The cross drive of a laser gantry hangs on the outer face of an end plate, and this bracket holds its motor and its shaft housing. The datum is the vertical shaft's axis, at the level where the housing's flange rests. The end plate's face is 84 mm inward, with M6 threads 32 mm below datum level, at 151 mm behind and 89 mm ahead of the axis. The housing has a 40 mm spigot, 4 mm deep, and four M4 screws on a 38 mm square. A NEMA 23 motor of 1.05 kg stands shaft down at the same level, nominally 87.9 mm behind the axis. It has a 38.1 mm pilot and M4 screws on a 47.1 mm square, and must shift to tension its belt. The head's belt pulls 200 N inward, 45 mm above datum level. Build rate: 150 a year.

Motor and housing sit at one level and the screws are in a vertical face, so the bracket is a plain angle. It is cut from 5 mm S235, bent once and tapped.

The belt's pull bends the corner with 200 N × 47.5 mm = 9.5 N m. Beside the two large openings 186 mm of length are left, so the stress is 9,500 / (186 × 5² / 6) = 12 MPa. The pulley leans by only about 9,500 × 84 / (210,000 × 2,800) = 1.4 mrad, so I leave out gussets, which would be in the way of the belt stage below. Five millimetres also give the housing's M4 screws seven turns of thread.

The housing's hole is 40.4 mm, so its spigot locates it. The motor's pilot opening and its four screw holes are slots that run toward the shaft. They let the motor move 2.5 mm each way to tension the belt. The two mounting holes are 240 mm apart and straddle both units, so a driver reaches them freely.

The model, in CadQuery:

```python
"""Drive bracket, drawn in the machine's coordinates: the brief's datum is at x 1336, y 880, z 925, with x ahead, y outward and z up."""

import math
import cadquery as cq

BRACKET = 5
CLEAR = {3: 3.4, 4: 4.5, 5: 5.5, 6: 6.6, 8: 9}
TUBE = 80
BED_HALF = 660
SIDE = BED_HALF + TUBE
RAILS = {  # rail width, height, hole, counterbore and its depth; block height, width, length, hole pitches, thread and its depth
    20: (20, 17.5, 6, 9.5, 8.5, 30, 44, 77.5, 36, 32, 5, 6),
    15: (15, 15, 4.5, 7.5, 5.3, 28, 34, 61.4, 26, 26, 4, 5),
}
PAD = 9.5
SEAT = SIDE + PAD
END_PLATE = 15
BLOCK_SHIM = 1.5
END_IN = SEAT + RAILS[20][5] + BLOCK_SHIM
END_OUT = END_IN + END_PLATE
MOTORS = {34: (86, 80, 69.6, 6.5, 9, 73, 14, 37), 23: (56, 76, 47.1, 5, 5, 38.1, 8, 26)}  # NEMA side, length, hole pitch, hole, flange, pilot, shaft and its length
BRACKET_TOP = 925
DRIVE_SCREWS = [(x, 893) for x in (1185, 1425)]
PULLEY_X = 1336
PULLEY_Y = 880
X_STAGE = (3, 9, 60, 20, 100)
HOUSING_GRID = (38, 38)


def belt_span(pitch, width, first, second, teeth):
    """The distance between the two pulleys that a belt of so many teeth gives."""
    free, step = pitch * (teeth - (first + second) / 2), pitch * (first - second) / (2 * math.pi)
    return (free + math.sqrt(free ** 2 - 8 * step ** 2)) / 4


X_SPAN = belt_span(*X_STAGE)

_, _, pitch, _, _, pilot, _, _ = MOTORS[23]
under = BRACKET_TOP - BRACKET
x0, x1 = 1170, 1440
middle = (x0 + x1) / 2

# Folded sheet, with an inside bend radius equal to its thickness
part = (
    cq.Workplane("YZ", origin=(x0, 0, 0))
    .polyline([
        (PULLEY_Y + 50, BRACKET_TOP),
        (END_OUT, BRACKET_TOP),
        (END_OUT, 880),
        (END_OUT + BRACKET, 880),
        (END_OUT + BRACKET, under),
        (PULLEY_Y + 50, under),
    ])
    .close()
    .extrude(x1 - x0)
    .edges(cq.selectors.NearestToPointSelector((middle, END_OUT, BRACKET_TOP)))
    .fillet(2 * BRACKET)
    .edges(cq.selectors.NearestToPointSelector((middle, END_OUT + BRACKET, under)))
    .fillet(BRACKET)
)

part = (
    part.copyWorkplane(cq.Workplane("XZ", origin=(0, END_OUT, 0)))
    .pushPoints(DRIVE_SCREWS)
    .hole(CLEAR[6], BRACKET)
)

part = (
    part.copyWorkplane(cq.Workplane("XY", origin=(PULLEY_X, PULLEY_Y, BRACKET_TOP)))
    .pushPoints([(0, 0)])
    .hole(40.4, BRACKET)
    .rarray(*HOUSING_GRID, 2, 2)
    .hole(4, BRACKET)
)

# NEMA 23 face; the slots tension the belt
part = (
    part.copyWorkplane(cq.Workplane("XY", origin=(PULLEY_X - X_SPAN, PULLEY_Y, BRACKET_TOP)))
    .pushPoints([(0, 0)])
    .slot2D(pilot + 5, pilot + 0.5)
    .cutBlind(-BRACKET)
    .rarray(pitch, pitch, 2, 2)
    .slot2D(9, 5)
    .cutBlind(-BRACKET)
)

result = part
```
